Background: a small robot car carries its two AA cells side by side on top of its circuit board, and children change them by hand.

- Cells: IEC LR6, up to 14.5 mm across and 50.5 mm long, usually about 14 mm across. They must stay in when the car is turned over.
- Contacts: 2.5 mm brass eyelets on each cell's axis, rolled over on the outside. With the wire or washer under it, an eyelet stands 1.2 mm into the bay. A coil spring at the other end needs at least 2 mm.
- Two leads of 1.1 mm start under the eyelets at one end and leave there.
- The tray is stuck down with double-sided foam tape, on a clear strip of board 58 mm long and 38 mm wide.
- A hand presses on top with 50 N.
- Quantity: 100,000 a year.

Foam tape has to hold the tray, so I choose ABS, which it sticks to, over polypropylene. It is one moulding with a 1.1 mm floor and 1 mm side walls.

The bays have 7.3 mm radius and lie 14.6 mm apart, so two of the largest cells just fit. Between the end walls are 54.6 mm. The longest cell and an eyelet leave 2.9 mm for the spring.

Four lips curl 50 degrees over the cells. A 14.0 mm cell snaps 0.5 mm past them and a 14.5 mm cell 1.6 mm. Posts in the mould rise through windows in the floor to form the lips' undersides, and the tape later covers most of that opening.

The 1.4 mm end walls are pierced by two slides. Recesses of 0.4 mm take the rolled eyelets, and slots let each lead lie inside the wall, behind the spring or washer. The largest cells stand above the 13.2 mm end walls, so a hand presses on them and through them on the floor.

Without marks, nothing on the tray shows a child which way round a cell goes, and two cells turned round feed the circuit backwards. So the floor of each bay has a minus toward its spring and a plus toward the other end, 5 mm across with strokes 1 mm wide. They are sunk 0.3 mm, which keeps them out of the cell's way and leaves 0.8 mm of floor. The cells lie opposite ways, in series: at the leads' end, +y, the minus belongs in the bay at +x and the plus in the bay at -x, and at the other end it is the reverse. A free spring reaches 12.8 mm in from its end wall, so the middle of each mark lies 17 mm from the nearer end wall, in view and clear of the floor holes.

The part in CadQuery (millimetres):

```python
"""Battery tray."""

import math
import cadquery as cq

DRAFT = 0.75
LEAN = math.tan(math.radians(DRAFT))
SIDES = (-1, 1)  # minus and plus: along x for the bays, along y for the end walls
TRAY_L = 57.4
TRAY_H = 13.2
BAY_X, BAY_R, TRAY_FLOOR, TRAY_WALL, TRAY_END = 7.3, 7.3, 1.1, 1, 1.4
TRAY_HALF, BAY_Z = BAY_X + BAY_R + TRAY_WALL, TRAY_FLOOR + BAY_R
TRAY_SIDE_H, TRAY_SHOULDER_H, TRAY_CORNER_R, TRAY_COVE_R, TRAY_EDGE_R = 6.8, 8.2, 3.8, 1.2, 0.9
LIP_FROM, LIP_TO, LIP_SLANT, LIP_ROOT_R = 7, 21, 1.2, 2
LIP_WRAP = 50  # a 14.0 cell snaps 0.5 past the lips, a 14.5 cell 1.6
LIP_TIP_R = 0.6
RIDGE_H, RIDGE_W, RIDGE_L = 4.4, 2, 44
LEAD_HOLE_AT, LEAD_HOLE = (3.9, 4.3), 2.8
LEAD_SLOT_W, LEAD_SLOT_FROM = 1.4, 2.2  # from under the eyelet's head to the hole: the lead lies in the wall, behind the spring
RELIEF_FROM, RELIEF_H = 19, 1  # under the side walls, at the leads' end
FLOOR_HOLE_Y, FLOOR_HOLE = 22.5, 3
MARK_FROM_END, MARK_L, MARK_W, MARK_SINK = 17, 5, 1, 0.3  # the cells' plus and minus, in the floor
EYELET_SINK_D, EYELET_SINK = 4.8, 0.4
EYELET_D = 2.5


def polar(radius, angle):
    return cq.Vector(radius * math.cos(math.radians(angle)), radius * math.sin(math.radians(angle)))


LIP_REACH, LIP_H, _ = (cq.Vector(BAY_X, BAY_Z) + polar(BAY_R, LIP_WRAP)).toTuple()  # a lip's inner edge
WINDOW_NEAR, WINDOW_FAR = LIP_REACH - 0.5, BAY_X + BAY_R + BAY_Z * LEAN
CONTACT_Y = TRAY_L / 2 - TRAY_END
LEAD_WAY = cq.Vector(*LEAD_HOLE_AT) - cq.Vector(BAY_X, BAY_Z)  # from the eyelet at +x to its lead's hole, in x and z


def lead_spot(bay, radius):
    """x and z on a lead's way, so far from its eyelet's axis."""
    spot = cq.Vector(BAY_X, BAY_Z) + LEAD_WAY.normalized() * radius
    return bay * spot.x, spot.y


def lip_windows():
    """The four openings in the floor through which the mould forms the lips."""
    return (
        cq.Workplane("XY")
        .rarray(WINDOW_NEAR + WINDOW_FAR, LIP_FROM + LIP_TO, 2, 2)
        .rect(WINDOW_FAR - WINDOW_NEAR, LIP_TO - LIP_FROM + 1)
        .extrude(BAY_Z, taper=DRAFT)
    )


def wall_reliefs():
    """At the leads' end the side walls stand clear of the board, and the floor is open behind them."""
    length = CONTACT_Y - RELIEF_FROM
    middle = RELIEF_FROM + length / 2
    openings = (
        cq.Workplane("XY")
        .pushPoints([(side * (WINDOW_NEAR + WINDOW_FAR) / 2, middle) for side in SIDES])
        .rect(WINDOW_FAR - WINDOW_NEAR, length)
        .extrude(TRAY_FLOOR + TRAY_COVE_R + 0.2, taper=DRAFT)
    )
    clearances = (
        cq.Workplane("XY")
        .pushPoints([(side * TRAY_HALF, middle) for side in SIDES])
        .rect(4 * TRAY_WALL, length)
        .extrude(RELIEF_H, taper=DRAFT)
    )
    return openings.union(clearances)


def end_wall_cores(end):
    """What a slide forms in an end wall; the leads leave by the end at +y."""
    outside = cq.Workplane("XZ", origin=(0, end * TRAY_L / 2, 0))
    eyelets = [(bay * BAY_X, BAY_Z) for bay in SIDES]
    holes = [lead_spot(bay, LEAD_WAY.Length) for bay in SIDES]
    depth = end * (TRAY_END + 0.5)
    cores = outside.pushPoints(eyelets).circle((EYELET_D + 0.1) / 2).extrude(depth)
    cores = cores.union(outside.pushPoints(holes).circle(LEAD_HOLE / 2).extrude(depth))
    if end > 0:
        slot_from = LEAD_SLOT_FROM + LEAD_SLOT_W / 2
        for bay in SIDES:
            slot = (
                outside.pushPoints([lead_spot(bay, (slot_from + LEAD_WAY.Length) / 2)])
                .slot2D(
                    LEAD_WAY.Length - slot_from + LEAD_SLOT_W,
                    LEAD_SLOT_W,
                    math.degrees(math.atan2(LEAD_WAY.y, bay * LEAD_WAY.x)),
                )
                .extrude(depth)
            )
            cores = cores.union(slot)
    # the eyelets are rolled over in recesses
    return cores.union(outside.pushPoints(eyelets).circle(EYELET_SINK_D / 2).extrude(end * EYELET_SINK))


inner, inner_y = BAY_X + BAY_R, CONTACT_Y
foot = TRAY_HALF + BAY_Z * LEAN

# floor and side walls, which curl over the cells
lip_out = cq.Vector(BAY_X, BAY_Z) + polar(BAY_R + TRAY_WALL, LIP_WRAP)
lip_middle = cq.Vector(BAY_X, BAY_Z) + polar(BAY_R, LIP_WRAP / 2)
sides = (
    cq.Workplane("XZ")
    .moveTo(0, 0)
    .lineTo(foot, 0)
    .lineTo(TRAY_HALF, BAY_Z)
    .tangentArcPoint((lip_out.x, lip_out.y), relative=False)
    .lineTo(LIP_REACH, LIP_H)
    .threePointArc((lip_middle.x, lip_middle.y), (inner, BAY_Z))
    .lineTo(inner - BAY_R * LEAN, TRAY_FLOOR)
    .lineTo(0, TRAY_FLOOR)
    .close()
    .extrude(inner_y + 0.3, both=True)
    .edges(cq.selectors.NearestToPointSelector((inner - BAY_R * LEAN, 0, TRAY_FLOOR)))
    .fillet(TRAY_COVE_R)
    .edges(cq.selectors.NearestToPointSelector((lip_out.x, 0, lip_out.y)))
    .fillet(LIP_TIP_R)
    .mirror("YZ", union=True)
)

# only four lips stand above the low side walls
rise = [(0, TRAY_SIDE_H), (LIP_FROM, TRAY_SIDE_H), (LIP_FROM + LIP_SLANT, LIP_H + 1)]
fall = [(LIP_TO - LIP_SLANT, LIP_H + 1), (LIP_TO, TRAY_SHOULDER_H), (TRAY_L / 2, TRAY_SHOULDER_H)]
outline = (
    cq.Workplane("YZ")
    .polyline([(0, 0), *rise, *fall, (TRAY_L / 2, 0)])
    .close()
    .extrude(foot + 1, both=True)
    .edges(cq.selectors.NearestToPointSelector((0, LIP_FROM, TRAY_SIDE_H)))
    .fillet(LIP_ROOT_R)
    .edges(cq.selectors.NearestToPointSelector((0, LIP_TO, TRAY_SHOULDER_H)))
    .fillet(LIP_ROOT_R)
    .mirror("XZ", union=True)
)
sides = sides.intersect(outline)

top = foot - TRAY_H * LEAN
end = (
    cq.Workplane("XZ", origin=(0, TRAY_L / 2, 0))
    .polyline([(-foot, 0), (foot, 0), (top, TRAY_H), (-top, TRAY_H)])
    .close()
    .extrude(TRAY_END + 0.2)
    .edges("|Y and >Z")
    .fillet(TRAY_CORNER_R)
    .faces(">Y")
    .edges("not <Z")
    .fillet(TRAY_EDGE_R)
)
# draft on the inner face
end = end.cut(
    cq.Workplane("YZ")
    .polyline([(0, 0), (inner_y - BAY_Z * LEAN, 0), (inner_y + (TRAY_H - BAY_Z) * LEAN, TRAY_H), (0, TRAY_H)])
    .close()
    .extrude(foot, both=True)
)

# between the bays
ridge = (
    cq.Workplane("XY", origin=(0, 0, TRAY_FLOOR))
    .slot2D(RIDGE_L, RIDGE_W, 90)
    .extrude(RIDGE_H - TRAY_FLOOR, taper=6)
    .faces(">Z")
    .edges()
    .fillet(0.5)
)

tray = (
    sides.union(ridge)
    .union(end)
    .union(end.rotate((0, 0, 0), (0, 0, 1), 180))
    .cut(lip_windows())
    .cut(wall_reliefs())
)
for side in SIDES:
    tray = tray.cut(end_wall_cores(side))
tray = tray.cut(
    cq.Workplane("XY")
    .pushPoints([(bay * BAY_X, FLOOR_HOLE_Y) for bay in SIDES])
    .circle(FLOOR_HOLE / 2)
    .extrude(TRAY_FLOOR)
)
for bay in SIDES:
    for side in SIDES:
        mark = cq.Workplane("XY", origin=(bay * BAY_X, side * (CONTACT_Y - MARK_FROM_END), TRAY_FLOOR))
        tray = tray.cut(mark.rect(MARK_L, MARK_W).extrude(-MARK_SINK))
        if bay != side:  # a second stroke makes the plus; the springs, at the minus, are where bay and side agree
            tray = tray.cut(mark.rect(MARK_W, MARK_L).extrude(-MARK_SINK))

result = tray
```
